A small video camera looks out through a window port in the front wall of an unmanned vehicle. This part holds the camera behind the wall. All sizes are in mm from the port's centre and the wall's inner face.

- The wall has an opening 86 wide and 56 high. Four M4 screws come through it from outside at (±55, ±40); they also hold the port's frame, and nobody can reach behind them.
- The camera is 42 square and 45 long with its lens, and weighs 90 g. It has two M4 threads in its back, 28 apart across. Its cable leaves upward.
- The lens should end within 3 of the wall, without touching the window.
- 120 free behind the wall.
- The vehicle hits kerbs; the picture must stay steady.

120 a year.

The camera is fixed by its back and must face the wall, so the bracket has to reach round it. A hat section does that with four bends: two feet on the wall, two legs, and a top behind the camera. It is laser cut and folded from 1.5 mm DC01, then powder coated.

The top's inner face stands 46.5 mm from the wall. With a 45 mm camera the lens stops 1.5 mm short of it. The legs are 81 apart inside, which leaves 19.5 mm beside the camera. The hat is open above and below, so the cable leaves upward without a hole.

M4 clinch nuts in the feet receive the port's screws. These clamp frame, wall and bracket in one go, with no spanner behind. The strip is 94 mm wide, so each foot holds two screws 80 apart and the bracket can't rock.

The part in CadQuery (millimetres):

```python
"""Camera bracket."""

import cadquery as cq

SHEET_T, SHEET_BEND = 1.5, 1.5
PORT_FLANGE = (126, 94, 3)
PORT_SCREWS = [(x, y) for x in (-55, 55) for y in (-40, 40)]
CAMERA_DEPTH, CAMERA_SCREWS = 48, [(-14, 0), (14, 0)]
CLEARANCE = {3: 3.4, 4: 4.5, 5: 5.5, 6: 6.6, 8: 9, 10: 11, 16: 17}
CLINCH = {4: (5.4, 7.9, 2), 5: (6.4, 8.7, 2), 6: (8.7, 11, 4)}  # shank, body, height


def hat(top, height, foot, t):
    """The profile of a hat section with sharp corners, standing on its feet."""
    outside = [(top / 2 + foot, t), (top / 2, t), (top / 2, height), (-top / 2, height), (-top / 2, t), (-top / 2 - foot, t)]
    x = top / 2 - t
    inside = [(-top / 2 - foot, 0), (-x, 0), (-x, height - t), (x, height - t), (x, 0), (top / 2 + foot, 0)]
    return outside + inside


def at_bend(edge):
    """Whether an edge across the strip is at a bend, not at the end of a foot."""
    return abs(edge.Center().x) < PORT_FLANGE[0] / 2 - SHEET_T


def on_inside(edge):
    """Whether an edge lies between the bottom and the top of the bracket."""
    return SHEET_T / 2 < edge.Center().z < CAMERA_DEPTH - SHEET_T / 2


part = (
    cq.Workplane("XZ")
    .polyline(hat(84, CAMERA_DEPTH, 21, SHEET_T))
    .close()
    .extrude(PORT_FLANGE[1] / 2, both=True)
)
part = part.edges("|Y").filter(lambda e: at_bend(e) and on_inside(e)).fillet(SHEET_BEND)
part = part.edges("|Y").filter(lambda e: at_bend(e) and not on_inside(e)).fillet(SHEET_BEND + SHEET_T)

port_holes = cq.Workplane("XY").pushPoints(PORT_SCREWS).circle(CLINCH[4][0] / 2).extrude(SHEET_T)
camera_holes = (
    cq.Workplane("XY")
    .workplane(offset=CAMERA_DEPTH)
    .pushPoints(CAMERA_SCREWS)
    .circle(CLEARANCE[4] / 2)
    .extrude(-SHEET_T)
)

result = part.cut(port_holes).cut(camera_holes)
```
